- **Job:** a glowing blue window in a toy robot's chest, lit by one lamp behind it.
- **Datum:** the foremost point of the chest, with x across, z up and depth backward.
- **Window:** symmetric, with corners at (±20.4, -10.1), (±27.7, 1.6) and (±21.4, 17.6). Top and bottom edges bow out to z = 18.2 and -11.0. The opening in the wall is cut 0.14 to 0.21 mm larger all round.
- **Chest wall:** 1.6 mm thick, part of an ellipsoid with a half axis of 70 mm across and 62 mm in the other two directions. The lens lies flush with it and is fitted from inside.
- **Lamp:** a 3 mm LED at (0, 4), 5.2 mm long, with a 3.8 mm flange whose back is 7.1 mm deep. The lens holds it. Its leads are cut to 1.6 mm and end 8.7 mm deep.
- **Room:** within 18 mm of the datum, moving parts pass 8.4 mm deep, and 10 mm deep behind the lamp.
- **Use:** children press and pick at it, and it must not come out. The lamp should light the whole window without showing as a bare dot.
- **Quantity:** 200,000 a year.

A child must not be able to pull the lens out or push it in and crack it, so it is moulded in tough light-diffusing PC, tinted blue. A flange reaches about 1.5 mm past the window behind the chest wall. It stops the lens from coming forward and gives a ledge for cement.

The pane follows the chest's ellipsoid and is 1.6 mm thick, like the wall round it. Triangular pits on a 4.2 mm lattice, 0.55 mm deep, take up about a third of its face and scatter some of the light. They leave about 1 mm of plastic.

The pits alone don't hide the lamp. Its tip stands only 1.8 mm behind the face, so in clear PC it would show as a spot about 4 mm wide in a window 55 mm wide, and the rest would stay dim. That is why the PC is a light-diffusing one, and why two pieces of white reflecting film, 0.2 mm thick, go in before the lamp. A disc 3 mm wide lies on the floor of the lamp's bore, where 0.3 mm is free. It lets at most 4% of the light straight through, so the spot gets a twenty-fifth of what the bare lamp would throw there, and the pane blurs it. The disc throws the rest back and out through the socket's sides. An oval sheet, 48 mm wide and 26 mm high with a 3.1 mm hole for the lamp, is glued between the socket's rim and the LED's flange and turns that light forward onto the pane. The socket is 0.2 mm shorter to make room for it, so the lamp keeps its depth of 7.1 mm. The sheet's ends stay 0.2 mm behind the pane, and its back is 6.1 mm deep, 2.3 mm clear of the moving parts. The lamp's leads end 8.7 mm deep, 1.3 mm clear. The window's ends will stay dimmer than its middle, so a first lens must be lit to see that they glow enough and that no dot is left in the middle.

The lamp sits in a 5.4 mm socket with a 3.06 mm bore on the back of the pane. The socket ends 5.9 mm deep, where the sheet and then the LED's flange rest on its rim, clear of the moving parts. Socket and pits all draw front to back, so the mould needs no slide.

The part in CadQuery (millimetres):

```python
"""Chest lens, of light-diffusing blue PC. The brief's datum lies at x = 0, y = -32.5, z = 61; depth runs along +y."""

from math import acos, atan2, degrees, radians, sin, sqrt, tan
import cadquery as cq

WALL = 1.6
DRAFT = 1
PIN_DRAFT = 0.6
FACET, FACET_DEPTH = 4.2, 0.55  # the triangular pits in the outer face: spacing and depth
LENS_FLANGE = 1.6
LENS_LIP = 1.3
LENS_RIM = 1.4
LAMP_D = 3
CHEST_LAMP = (0, 65)
CHEST_LAMP_Y = -25.4
FILM_T = 0.2  # the reflecting sheet between the socket's rim and the lamp's flange
CHEST_FRONT, CHEST_R, CHEST_AXIS, CHEST_Z = 32.5, 62, 70, 61  # the chest's face is an ellipsoid
CHEST_LENS = [(0, 49.6, 200), (20.4, 50.9, 1.5), (27.7, 62.6, 1.5), (21.4, 78.6, 1.5), (0, 79.4, 300)]


def both(half):
    """A symmetric outline from its right half, given from the bottom up."""
    return half + [(-x, z, r) for x, z, r in reversed(half) if x]


def bends(corners):
    """Each corner with the directions into and out of it, and the angle between them."""
    points = [cq.Vector(x, z) for x, z, _ in corners]
    ways = [(b - a).normalized() for a, b in zip(points, points[1:] + points[:1])]
    for p, a, b, corner in zip(points, ways[-1:] + ways, ways, corners):
        yield p, a, b, atan2(a.cross(b).z, a.dot(b)), corner[2]


def inset(corners, by):
    """The outline moved inward."""
    moved = []
    for p, a, b, turn, r in bends(corners):
        q = p + cq.Vector(-a.y - b.y, a.x + b.x) * (by / (1 + a.dot(b)))
        moved.append((q.x, q.y, r and max(r - by * (1 if turn > 0 else -1), 0.4)))
    return moved


def outline(corners, y=0):
    """The lines and arcs round an outline, drawn at depth y."""
    knees = list(bends(corners))
    runs = [r * tan(abs(turn) / 2) for *_, turn, r in knees]
    fits = [min(1, ((knees[k - 1][0] - knees[k][0]).Length - 0.2) / max(runs[k - 1] + runs[k], 0.01)) for k in range(len(knees))]
    runs = [run * min(fits[k], fits[(k + 1) % len(knees)]) for k, run in enumerate(runs)]
    start = knees[-1][0] + knees[-1][2] * runs[-1]
    sketch = cq.Workplane("XZ", origin=(0, y, 0)).moveTo(start.x, start.y)
    for (p, a, b, _, _), run in zip(knees, runs):
        q = p - a * run
        sketch = sketch.lineTo(q.x, q.y)
        if run:
            sketch = sketch.tangentArcPoint(p + b * run, relative=False)
    return sketch.close()


def face(corners):
    return cq.Face.makeFromWires(outline(corners).val())


def chest_ball(wall=0):
    a, r, half = CHEST_AXIS - wall, CHEST_R - wall, 50
    t = acos(half / a)
    return (
        cq.Workplane("XY")
        .moveTo(half, 0)
        .lineTo(half, r * sin(t))
        .ellipseArc(a, r, degrees(t), 180 - degrees(t))
        .lineTo(-half, 0)
        .close()
        .revolve(360, (0, 0, 0), (1, 0, 0))
        .translate((0, CHEST_R - CHEST_FRONT, CHEST_Z))
    )


def on_skin(x, z):
    """The point of the chest's face over a place (x, z), and its normal."""
    up = z - CHEST_Z
    depth = -CHEST_R * sqrt(1 - (x / CHEST_AXIS) ** 2 - (up / CHEST_R) ** 2)
    normal = cq.Vector(x / CHEST_AXIS**2, depth / CHEST_R**2, up / CHEST_R**2).normalized()
    return cq.Vector(x, CHEST_R - CHEST_FRONT + depth, z), normal


def pyramid(rim, tip):
    rings = [rim] + [[a, b, tip] for a, b in zip(rim, rim[1:] + rim[:1])]
    sides = [cq.Face.makeFromWires(cq.Wire.makePolygon(ring, close=True)) for ring in rings]
    return cq.Solid.makeSolid(cq.Shell.makeShell(sides))


def facets(corners, middle):
    """Pyramid pits on a lattice of triangles, trimmed to an outline."""
    rise, field, cells, pits = FACET * sqrt(3) / 2, face(inset(corners, 1.1)), [], []
    for row in range(-5, 5):
        for k in range(-9, 10):
            x, z = (k + row % 2 / 2) * FACET, middle + row * rise
            triangle = face(inset([(x - FACET / 2, z, 0), (x + FACET / 2, z, 0), (x, z + rise, 0)], 0.05))
            cells += triangle.intersect(field).Faces()
    for cell in cells:
        if cell.Area() > FACET**2 / 6:
            c = cell.Center()
            centre, normal = on_skin(c.x, c.z)
            mouth = centre + normal * 0.1
            rim = []
            for v in sorted(cell.Vertices(), key=lambda v: atan2(v.Z - c.z, v.X - c.x)):
                y = mouth.y - (normal.x * (v.X - mouth.x) + normal.z * (v.Z - mouth.z)) / normal.y
                rim.append(cq.Vector(v.X, y, v.Z))
            pits.append(pyramid(rim, centre - normal * FACET_DEPTH))
    return cq.Workplane("XY").newObject(pits)


def prism(by):
    """The lens's outline, moved inward and extruded toward the front; it narrows on the way."""
    return outline(inset(both(CHEST_LENS), by - 0.14), -15).extrude(27, taper=PIN_DRAFT)


# A pane that lies flush in its window, with a flange behind the shell
skin = chest_ball().intersect(prism(0)).union(chest_ball(WALL + 0.03).intersect(prism(-LENS_FLANGE)))
room = chest_ball(WALL + LENS_LIP).union(chest_ball(WALL).intersect(prism(LENS_RIM)))

# The lamp's socket widens toward the pane
socket_y = CHEST_LAMP_Y - 1 - FILM_T
socket_r, socket_length = (LAMP_D + 2.4) / 2, socket_y + CHEST_FRONT
socket = cq.Solid.makeCone(
    socket_r,
    socket_r + socket_length * tan(radians(DRAFT)),
    socket_length,
    cq.Vector(CHEST_LAMP[0], socket_y, CHEST_LAMP[1]),
    cq.Vector(0, -1, 0),
)
cored = (
    cq.Workplane("XZ", origin=(CHEST_LAMP[0], CHEST_LAMP_Y, CHEST_LAMP[1]))
    .circle((LAMP_D + 0.06) / 2)
    .extrude(CHEST_LAMP_Y + CHEST_FRONT - WALL)
)

result = skin.cut(room.cut(socket)).cut(cored).cut(facets(both(CHEST_LENS), CHEST_LAMP[1]))
```
